On each side of a 2.8 kg quadcopter, two glass-filled nylon saddles clamp a front and a rear arm tube between them. This part lies on the flat top of the upper saddle and must hold the threads for the clamp's screws, since no tool reaches them from above.

Datum: the aircraft's centre, x outboard, y forward. Four M3 screws come up at (34.5, ±34.4) and (44.3, ±10.9), each drawn to about 1,000 N. A through bolt, also M3, passes at (48, 0). The outer edge lies flush with the fuselage, along lines from (53, ±5) toward (37, ±47). The hulls begin at y = ±43, and leads run inboard of x = 25. There are 10 mm up to the deck, most of it taken by a cover. Expect damp air and vibration. We need 600 a year.

The nylon is the weak partner. A small nut of 6.3 mm over a 3.4 mm hole would press on it with 1,000 / 22 = 45 MPa, and the clamp would slacken as the nylon crept. So one plate ties all four threads together and spreads their load.

I cut it by laser from 2 mm aluminium 6061-T6. Four 4.2 mm holes take self-clinching M3 nuts, which cannot turn when the screws are driven from below. A 3.4 mm hole lets the through bolt pass freely.

The outline follows the fuselage's edge outside, stops at y = ±42.5 to leave the hulls 0.5 mm, and ends inboard at x = 29, clear of the leads. That keeps every nut's centre at least 5.5 mm from an edge. The corners have a radius of 2 mm.

The model, in build123d:

```python
"""Root plate. Aluminium: it holds the four nuts of a side and spreads their load over the upper saddle."""

import math
from build123d import *

PLATE_T = 2
HULL_X = 37
HULL_END = 43
EAR_X, EAR_TIP, EAR_ROOT = 53, 5, 47  # the fuselage's edge runs from (EAR_X, EAR_TIP) toward (HULL_X, EAR_ROOT)
M3_CLEAR = 3.4
PRINT_GAP = 0.5
CLINCH_HOLE = 4.2
ARM_APEX = 19
ARM_ANGLE = 48
ROOT_INNER_SCREW = (36, -11.5)
ROOT_OUTER_SCREW = (25, 11.5)
CAP_BACK = 29
EAR_BOLT_X = 48
LOW = (Align.CENTER, Align.CENTER, Align.MIN)


def sin(degrees):
    return math.sin(math.radians(degrees))


def cos(degrees):
    return math.cos(math.radians(degrees))


def prism(outline, z0, z1, radius=0, plane=Plane.XY, mode=Mode.ADD):
    with BuildSketch(plane.offset(z0)) as section:
        Polygon(*outline, align=None)
        if radius:
            fillet(section.vertices(), radius)
    extrude(section.sketch, z1 - z0, dir=plane.z_dir, mode=mode)


def boss(points, d, z0, z1, plane=Plane.XY, mode=Mode.ADD):
    with Locations(*[plane.location * Pos(x, y, min(z0, z1)) for x, y in points]):
        Cylinder(d / 2, abs(z1 - z0), align=LOW, mode=mode)


def hole(points, d, z0, z1, plane=Plane.XY):
    boss(points, d, z0, z1, plane, Mode.SUBTRACT)


def beside_arm(along, out, end=1):
    """A point of the right side, along an arm from its apex and outboard of it."""
    return ARM_APEX + along * cos(ARM_ANGLE) + out * sin(ARM_ANGLE), end * (along * sin(ARM_ANGLE) - out * cos(ARM_ANGLE))


ROOT_SCREWS = [beside_arm(*screw, end) for screw in (ROOT_INNER_SCREW, ROOT_OUTER_SCREW) for end in (1, -1)]
EAR_BOLT = (EAR_BOLT_X, 0)


def fore_and_aft(half):
    """A whole outline from its front half."""
    return half + [(x, -y) for x, y in reversed(half)]


CAP_Y = HULL_END - PRINT_GAP
CAP_X = HULL_X + (EAR_X - HULL_X) * (EAR_ROOT - CAP_Y) / (EAR_ROOT - EAR_TIP)
CAP_OUTLINE = fore_and_aft([(EAR_X, EAR_TIP), (CAP_X, CAP_Y), (CAP_BACK, CAP_Y)])
nut_hole = CLINCH_HOLE

with BuildPart() as plate:
    prism(CAP_OUTLINE, 0, PLATE_T, 2)
    hole(ROOT_SCREWS, nut_hole, 0, PLATE_T)
    hole([EAR_BOLT], M3_CLEAR, 0, PLATE_T)

result = plate.part
```
